On the side of a dispensing machine, the air set must sit within reach but not stick out. The mains cord enters beside it, and its coil may bulge out. This part forms the pocket for them, 60 a year.

Datum: centre of the side panel's opening; x to the rear, y up.
- The panel is 1.52 mm steel with an opening of 386.96 x 242.96 mm. The pocket closes off the cabinet behind it.
- Air set: M5 threads at x 15 and 75, y 24 and 68, screwed from the cabinet side. With its fittings it fills x -66 to 157 and y -85 to 77, and stands 74 mm off its wall. Its coupler plug reaches 96 mm and may end about level with the panel.
- An M16 cable gland at (-120, -66) for the cord, and an M16 gland at (-140, 60) for the air tube, level with the set's outlet.
- Cabinet cables pass 140 mm behind the panel's outer face.
- It carries about 1 kg, plus pulls on the cord.

The coupler plug sets the depth. With the wall 95 mm behind the panel's outer face, the 96 mm plug ends practically flush and the air set lies 21 mm inside. The cables at 140 mm stay clear.

I make a five-sided box from one laser-cut sheet of 1.52 mm DC01 with four flanges folded 95 mm deep. It measures 390 x 246 mm outside, so its inside matches the panel's opening and the rim can be welded to the panel's back. The corners are relieved for the bends, and the flanges close to 0.28 mm, narrow enough to weld. Each relief leaves a hole about 3 mm wide at its back corner, which would open the pocket to the cabinet. So I have the four holes filled with TIG weld along with the seams, from outside the box and before coating, and the pocket closes off the cabinet.

Four 5.5 mm holes take the air set's M5 screws. Two holes of 16.3 mm take the glands. The upper one is level with the set's outlet, so the tube runs level and turns in with one bend. The box is powder coated together with the panel after welding.

CAD program (FreeCAD, mm):

```python
"""Air recess. Its outer face looks into the cabinet; X runs to the rear.
The origin lies on that face, 96.52 straight behind the centre of the opening in the panel's outer face."""

import FreeCAD as App
import Part
from FreeCAD import Vector

THIN = 1.52
SHEET = 1.9
THICK = 3.04
BEND = {THIN: 1.6, SHEET: 2, THICK: 3.5}  # inside radius on the brake
SEAM = 0.2  # left between pieces that are fitted or welded
CLEAR = {3: 3.4, 4: 4.5, 5: 5.5, 6: 6.6, 8: 9, 12: 13.5}
RECESS_Y, RECESS_Z, RECESS, RECESS_DEEP = 610, 381, (390, 246), 95
AIR_Y = 655
AIR_Z = 427
AIR_PITCH = 60
AIR_FIX = 44
AIR_PORT = 14
GLAND_YZ, AIR_OUT_YZ = (490, 315), (470, AIR_Z + AIR_PORT)
UP = Vector(0, 0, 1)
DOWN = Vector(0, 0, -1)
BOTH = (-1, 1)


def corners(a, b, middle=(0, 0)):
    return [(middle[0] + i * a / 2, middle[1] + j * b / 2) for i in BOTH for j in BOTH]


def drill(shape, d, points, depth):
    return shape.cut([Part.makeCylinder(d / 2, depth, Vector(x, y, 0), DOWN) for x, y in points])


def block(w, length, deep, top, r):
    """A block from z = -deep up to top, with its two upper edges along Y rounded."""
    box = Part.makeBox(w, length, deep + top, Vector(-w / 2, -length / 2, -deep))
    edges = [e for e in box.Edges
             if abs(e.CenterOfMass.z - top) < 1e-6 and abs(abs(e.CenterOfMass.x) - w / 2) < 1e-6]
    return box.makeFillet(r, edges)


def pan(w, h, deep, t):
    """Four flanges folded toward -Z from a face on z = 0, with relieved, closed corners."""
    zone = BEND[t] + t
    parts = []
    for a, b, angle in ((w, h, 0), (h, w, 90)):
        length = b - 2 * zone
        pieces = [block(a, length, deep, 0, zone).cut(block(a - 2 * t, length, deep, -t, BEND[t]))]
        length = b - 2 * (t + SEAM)
        for side in BOTH:
            corner = Vector(side * (a - t) / 2 - t / 2, -length / 2, -deep)
            pieces.append(Part.makeBox(t, length, deep - zone - t, corner))
        parts += [p.rotated(Vector(0, 0, 0), UP, angle) for p in pieces]
    return parts[0].multiFuse(parts[1:]).removeSplitter()


recess = pan(*RECESS, RECESS_DEEP, THIN)  # the seams, and the reliefs' holes at the four back corners, are filled with weld; it isn't drawn
recess = drill(recess, CLEAR[5], corners(AIR_PITCH, AIR_FIX, (AIR_Y - RECESS_Y, AIR_Z - RECESS_Z)), THIN)
recess = drill(recess, 16.3, [(y - RECESS_Y, z - RECESS_Z) for y, z in (GLAND_YZ, AIR_OUT_YZ)], THIN)

result = recess
Part.show(result)
```
